Nine keys for a field meter, as one piece, with a clear snap and no way in for dust. Datum: the circuit board's face, z up; x and y from the middle key.

Key windows in the case are 14.7 × 9.5 (15.8 × 9.5 in the middle column), corners 2, at x 0, ±18.9 and y 0, ±13.25. The case's outer face is at z 7.1. Inside, a grid presses down at z 1.1 between the keys; its openings are 1.25 larger all round than the windows, and it covers 57.3 × 41. Under each key the board has a contact that a conductive pill, 4 mm across and 0.5 thick, must bridge after 1 mm of travel. Thumb force should be about 2 N, and keys return unaided. Quantity: 10,000 a year.

Snap, return and a closed surface can all come from one elastic sheet, so the keypad is 40 Shore A silicone, compression moulded over the nine pills.

The mat is 58 × 41.5 × 1.2 mm, which the grid squeezes by 0.1 mm. Each key hangs on a sloping web that reaches out 1.5 mm at 30° and is about 0.5 mm thick. Pressed, the web folds and then pushes the key back. The estimate is 1.8 N, still to be tested.

Keys are 0.3 mm smaller than their windows on every side and stand 2.2 mm above the face. A post under each holds its pill 1 mm above the board.

Air trapped under a key would blur the snap. A channel 1.5 × 0.4 mm runs under each row and out at both edges of the mat, while the top stays unbroken against dust.

The part in FreeCAD (millimetres):

```python
"""Keypad. z = 0 is the circuit board's face; the middle key is at x = 0, y = -29.95."""

from math import radians, tan

import FreeCAD as App
import Part
from FreeCAD import Vector

FACE = 31
KEY_X, KEY_Y, KEY_PITCH, KEY_H, KEY_R, KEY_PLAY = 18.9, -16.7, 13.25, 9.5, 2, 0.3
KEY_W = {-1: 14.7, 0: 15.8, 1: 14.7}
KEYS = [(col * KEY_X, KEY_Y - row * KEY_PITCH, KEY_W[col]) for row in range(3) for col in (-1, 0, 1)]
KEY_TOP = FACE + 2.2
BOARD_Z, BOARD_T = 22.3, 1.6
BOARD_TOP = BOARD_Z + BOARD_T
MAT_W = 58
MAT_H = 41.5
MAT_T = 1.2
VENT = (1.5, 0.4)
WEB, SKIRT, WEB_SLOPE = 0.6, 1.5, 30  # height, reach and slope of a web that folds at 1.8 N in 40 Shore A
KEY_TRAVEL, PILL_D, PILL_T = 1, 4, 0.5


def key_outlines(z, grow=0, keys=KEYS):
    outlines = []
    for x, y, w in keys:
        r = KEY_R + grow
        dx, dy = w / 2 + grow - r, KEY_H / 2 + grow - r
        corners = [(x + dx, y + dy), (x - dx, y + dy), (x - dx, y - dy), (x + dx, y - dy)]
        arcs = [
            Part.makeCircle(r, Vector(cx, cy, z), Vector(0, 0, 1), 90 * i, 90 * (i + 1))
            for i, (cx, cy) in enumerate(corners)
        ]
        edges = []
        for i, arc in enumerate(arcs):
            following = arcs[(i + 1) % 4]
            start = arc.valueAt(arc.LastParameter)
            end = following.valueAt(following.FirstParameter)
            edges += [arc, Part.makeLine(start, end)]
        outlines.append(Part.Wire(edges))
    return outlines


def extrude_outlines(outlines, height):
    return [Part.Face(outline).extrude(Vector(0, 0, height)) for outline in outlines]


def make_skirts(z, rise):
    bottoms = key_outlines(z, SKIRT - KEY_PLAY)
    tops = key_outlines(z + rise, -KEY_PLAY)
    return [Part.makeLoft([bottom, top], True, True) for bottom, top in zip(bottoms, tops)]


def make_keypad():
    rise = SKIRT * tan(radians(WEB_SLOPE))
    centres = [(x, y) for x, y, _ in KEYS]
    mid_x, mid_y = centres[4]
    mat = Part.makeBox(MAT_W, MAT_H, MAT_T, Vector(mid_x - MAT_W / 2, mid_y - MAT_H / 2, 0))
    mat = mat.makeFillet(4, [e for e in mat.Edges if e.BoundBox.ZLength > MAT_T / 2])

    key_top = KEY_TOP - BOARD_TOP
    keys = []
    for key in extrude_outlines(key_outlines(MAT_T, -KEY_PLAY), key_top - MAT_T):
        top_edges = [e for e in key.Edges if e.BoundBox.ZMin > key_top - 0.01]
        keys.append(key.makeFillet(0.8, top_edges))

    # Folding webs, contact posts, and air channels that vent each row into the case at both ends
    webs = make_skirts(MAT_T, rise)
    pockets = extrude_outlines(key_outlines(0, SKIRT - KEY_PLAY), MAT_T - WEB)
    hollows = make_skirts(MAT_T - WEB, rise)
    posts = [
        Part.makeCylinder(PILL_D / 2 + 0.7, 1, Vector(x, y, KEY_TRAVEL + PILL_T - 0.2))
        for x, y in centres
    ]
    pills = [Part.makeCylinder(PILL_D / 2, PILL_T, Vector(x, y, KEY_TRAVEL)) for x, y in centres]
    vents = [
        Part.makeBox(MAT_W, *VENT, Vector(-MAT_W / 2, y - VENT[0] / 2, 0))
        for _, y, _ in KEYS[::3]
    ]
    return (
        mat.multiFuse(keys)
        .multiFuse(webs)
        .removeSplitter()
        .cut(pockets)
        .cut(hollows)
        .multiFuse(posts)
        .cut(pills)
        .cut(vents)
        .removeSplitter()
    )


result = make_keypad()
Part.show(result)
```
